- Inner half of a slide: fixed to a server's side, it runs on an outer rail that stays in the rack.
- Datum: server's front panel (y = 0, back positive), the rail's centre line, the server's side face; in mm.
- On the side face: M3 threads at y = 100 and 350. Studs at y = 470 and 585, 4 thick, with 7 mm heads whose undersides stand 1.2 off the face.
- Outer rail: fits a channel 31 high outside and 29 inside. Its catch needs a window 12 x 8 at y = 500 to 512.
- Room: 6.5 outward from the face; y 60 to 640.
- Load: 175 N per rail, acting at y = 330. Drawn out to the catch, the rail is held only at y = 506 and 625.
- The same part serves left and right: 8,000 a year.

Only 6.5 mm is free beside the server, so the rail is a shallow channel, 6.2 mm deep and 31 mm high, open outward. It is punched and folded from 1 mm galvanised steel.

The hard case is the server drawn out. The outer rail then pushes up with 434 N at y = 506 and down with 259 N at y = 625. If the two studs alone carry the server, the one at y = 470 takes 388 N, which bears on the 1 mm web at 97 MPa. The moment at the catch window is 388 x 36 = 14 Nm. With a section modulus near 289 mm³ that is 48 MPa.

Keyholes hang the rail on the studs: an 8 mm square passes the head, and a 4.2 mm slot holds the shank after an 8 mm slide. Two screws then stop it sliding back. Their heads stay inside the channel. Being symmetrical about its centre line, the part fits either side when turned over.

CAD program (CadQuery, mm):

```python
"""Chassis rail."""

import cadquery as cq

T, R = 1, 1  # sheet and inside bend radius
RAIL_Y = (68, 625)
RAIL_SCREWS = (100, 350)
RAIL_STUDS = (470, 585)
KEYHOLE = 8
DEPTH, HEIGHT = 6.2, 31  # outside of the channel
LENGTH = RAIL_Y[1] - RAIL_Y[0]

inside = (
    cq.Workplane("XY", origin=(T, RAIL_Y[0], 0))
    .box(DEPTH - T, LENGTH, HEIGHT - 2 * T, centered=(False, False, True))
    .edges("|Y and <X")
    .fillet(R)
)
rail = (
    cq.Workplane("XY", origin=(0, RAIL_Y[0], 0))
    .box(DEPTH, LENGTH, HEIGHT, centered=(False, False, True))
    .edges("|Y and <X")
    .fillet(R + T)
    .cut(inside)
)

openings = (
    cq.Workplane("YZ")
    .pushPoints([(y, 0) for y in RAIL_SCREWS])
    .circle(3.4 / 2)
    .extrude(T)
)
keyholes = (
    cq.Workplane("YZ")
    .pushPoints([(y + (KEYHOLE - 2.1) / 2, 0) for y in RAIL_STUDS])
    .rect(KEYHOLE + 2.1, 4.2)
    .extrude(T)
)
keyhole_heads = (
    cq.Workplane("YZ")
    .pushPoints([(y + KEYHOLE, 0) for y in RAIL_STUDS])
    .rect(8, 8)
    .extrude(T)
)
catch = cq.Workplane("YZ").center(506, 0).rect(12, 8).extrude(T)  # the outer rail's catch stops here

result = rail.cut(openings).cut(keyholes).cut(keyhole_heads).cut(catch)
```
